We need the shelf that carries the flight electronics under a quadcopter's dome. Take the hub's axis as x = 0, y = 0.

It rests on four M3 standoffs, 5.5 mm across flats, on a 45 mm square about the axis. Three units are taped on top, each with its long side along y:

- autopilot, 32.5 × 45.5 mm, 27 g, at x = 0
- power unit, 27.5 × 39.5 mm, 28 g, at x = 40
- radio receiver, 21 × 46 mm, 12 g, at x = −38

Screw heads of 5.7 mm must stay reachable between them. At this level the dome leaves a clear circle of about 150 mm. A hard landing brings 13 g. The place is dry but dusty. We build 500 a year.

The load is small: 67 g at 13 g is about 9 N. What matters is a flat face for the tape and holes in the right places. I rout the deck from 2 mm phenolic laminate, which needs no tool of its own.

The power unit overhangs most, with its middle 17.5 mm beyond the screws. It puts 3.6 N × 17.5 mm on a section of 34 mm³, under 2 MPa.

The outline is 112 × 58 mm with 8 mm corners. It ends 2 mm beyond the power unit and leaves 6.5 mm from each hole's centre to the long edge. The corners reach 60 mm from the axis, well inside the dome.

Four 3.2 mm holes take the screws. A window of 13 × 28 mm under each unit removes a sixth of the sheet's area. At least 4 mm of deck is left under every side of a unit for tape.

The part in FreeCAD (millimetres):

```python
"""Autopilot deck."""

import FreeCAD as App
import Part
from FreeCAD import Vector
from math import cos, hypot, radians, sin

THIN, THICK = 2, 3
M3_CLEAR = 3.2
STACK = 45  # square of the board stack's M3 holes
ARM_BOLTS = (hypot(STACK / 2, STACK / 2), 56)
DECK, DECK_CORNER, DECK_WINDOW = (112, 58), 8, (13, 28)
POWER_UNIT_X = 40
RECEIVER_X = -38


def polar(r, angle):
    return r * cos(radians(angle)), r * sin(radians(angle))


def circle_of(r, count, start=0):
    return [polar(r, start + 360 * k / count) for k in range(count)]


STACK_HOLES = circle_of(ARM_BOLTS[0], 4, 45)


def discs(points, d):
    return [Part.makeCylinder(d / 2, THIN, Vector(x, y, 0)) for x, y in points]


def rounded_plate(length, width, radius, x=0):
    box = Part.makeBox(length, width, THIN, Vector(x - length / 2, -width / 2, 0))
    corners = [e for e in box.Edges if e.BoundBox.ZLength > THIN / 2]
    return box.makeFillet(radius, corners)


deck = rounded_plate(*DECK, DECK_CORNER)
windows = [rounded_plate(*DECK_WINDOW, THICK, x) for x in (RECEIVER_X, 0, POWER_UNIT_X)]
deck = deck.cut(windows + discs(STACK_HOLES, M3_CLEAR))

result = deck
Part.show(result)
```
